- Holds the end of a strap that stops a kiosk's rear door when it tips open. The strap's loop must lift off by hand, without tools, yet stay on when slack.
- Datum: centre of the door opening, outer face of the wall; mm.
- Wall: 1.5 steel; the opening's edge is 85 from the centre. The hook is fixed to the wall's inner face, beside the opening.
- Door: its folded edge reaches 17 behind the datum face and must pass freely.
- Strap: webbing 12 × 1, its middle 72 from the centre; the sewn loop is 26 long.
- Load: 5 N steady from the leaning door; allow 50 N, outward, for a door let drop.
- Indoors; 1,000 a year.

The hook has to start on the wall and end behind the door, so it is a crank: a foot on the wall's inner face, a step back, and an arm reaching inward. The arm's front face lies 22 behind the datum, which leaves 5 mm behind the door's edge.

I laser-cut it from 3 mm S235 and bend it twice. It is 14 wide, a little more than the strap. At 50 N the step is bent by 50 × 16.5 = 825 N mm; with 21 mm³ that is 39 MPa, so a dropped door won't open it.

At the arm's end a nib stands up 6 mm, 3 mm beyond the strap's edge. A slack loop can't slide off past it, but a hand lifts it over easily. The nib's corners are rounded to 2 so they don't fray the webbing. The step stands 2 mm outside the opening, clear of its edge, and the foot is welded on before the body is coated.

The model, in build123d:

```python
"""Stay hook. x = 0 is the opening's middle, z = 0 the wall's outer face; y = 0 is the hook's own middle, 74 above the opening's."""

from build123d import *

SHEET, SHEET_R = 1.5, 1.5  # the thin steel and its bends
PLATE, PLATE_R = 3, 3  # the steel of frames and brackets, and its bends
DOOR_W = 170
STAY_X = -72
STAY_W = 12
CATCH_BACK = 22
CATCH_W = 14
CATCH_NIB = 6


def folded(points, t=SHEET, r=SHEET_R):
    """The section of a folded sheet: one face follows the points, the metal lies to their left."""
    line = [Vector(*p) for p in points]
    ways = [(b - a).normalized() for a, b in zip(line, line[1:])]
    lefts = [Vector(-w.Y, w.X) for w in (ways[0], *ways, ways[-1])]
    other = [p + (a + b) * (t / (1 + a.dot(b))) for p, a, b in zip(line, lefts, lefts[1:])]
    face = Face(Wire.make_polygon(line + other[::-1]))
    for k in range(1, len(line) - 1):
        left_turn = ways[k - 1].cross(ways[k]).Z > 0
        for corner, radius in ((line[k], r + t * left_turn), (other[k], r + t * (not left_turn))):
            face = face.fillet_2d(radius, [face.vertices().sort_by_distance(corner)[0]])
    return face


root, nib = -DOOR_W / 2 - 2, STAY_X + STAY_W / 2 + 3
with BuildPart() as hook:
    with BuildSketch(Plane.XZ):
        add(folded([(nib + CATCH_NIB, -CATCH_BACK), (root, -CATCH_BACK), (root, -SHEET), (root - 24, -SHEET)], PLATE, PLATE_R))
    extrude(amount=CATCH_W / 2, both=True)
    with BuildSketch(Plane.XY.offset(-CATCH_BACK)) as tip:
        with Locations((nib, 0)):
            Rectangle(CATCH_NIB, CATCH_W / 2 + CATCH_NIB, align=Align.MIN)
        fillet(tip.vertices().group_by(Axis.Y)[-1], 2)
    extrude(amount=-PLATE)

result = hook.part
```
